Pumps and instruments on a spraying drone are bolted to crossbars of thin square aluminium tube. Tightening a bolt across such a tube would pull its walls in, and the joint would work loose. This part prevents that from inside the tube.

- Crossbar: 16 mm square outside, 1.5 mm wall.
- One wall has just the bolt's hole, 4.5 mm for M4 or 5.5 mm for M5. The opposite wall may be opened to 9 mm to let this part in.
- Pads, brackets and nuts lie flat on both outer faces, so nothing may stand proud.
- Bolt tension: up to 4.5 kN (M5).
- Vibration in flight; wet, with crop chemicals.
- 20 in each drone, 3,000 a year. One part for both bolt sizes is preferred.

A plain tube round the bolt carries the clamping force past the thin walls. It stands on the inside of the wall with the small hole and ends flush with the outside of the other, so its length is 16 - 1.5 = 14.5 mm.

The 5.5 mm bore passes M5, and M4 with some room, so one part serves all 20 places. The outside is 8.5 mm, which goes through the larger hole. The section is 33 mm², and 4.5 kN gives 136 MPa, about half the yield of 6061. The crossbar is aluminium too, so the two don't corrode each other.

Drawn tube already has both diameters. The part only has to be sawn to length and tumbled to take off the burrs.

The part in build123d (millimetres):

```python
"""Crush sleeve."""

from functools import cache
from build123d import *

CLEAR = {3: 3.4, 4: 4.5, 5: 5.5, 6: 6.6}  # clearance holes
BAR = 16
BAR_WALL = 1.5
CRUSH_SLEEVE = 8.5  # round each bolt through a crossbar
LOW = (Align.CENTER, Align.CENTER, Align.MIN)
CUT = Mode.SUBTRACT


def rod(d, a, b, mode=Mode.ADD):
    """A cylinder from a to b in the piece that is being built."""
    a, b = Vector(a), Vector(b)
    add(Solid.make_cylinder(d / 2, (b - a).length, Plane(a, z_dir=b - a)), mode=mode)


def hole(d, a, b):
    rod(d, a, b, CUT)


def ring(outside, bore, height):
    with BuildPart() as piece:
        Cylinder(outside / 2, height, align=LOW)
        hole(bore, (0, 0, 0), (0, 0, height))
    return piece.part


@cache
def make_crush_sleeve():
    """Stands on one wall of the crossbar and ends flush with the other."""
    return ring(CRUSH_SLEEVE, CLEAR[5], BAR - BAR_WALL)


result = make_crush_sleeve()
```
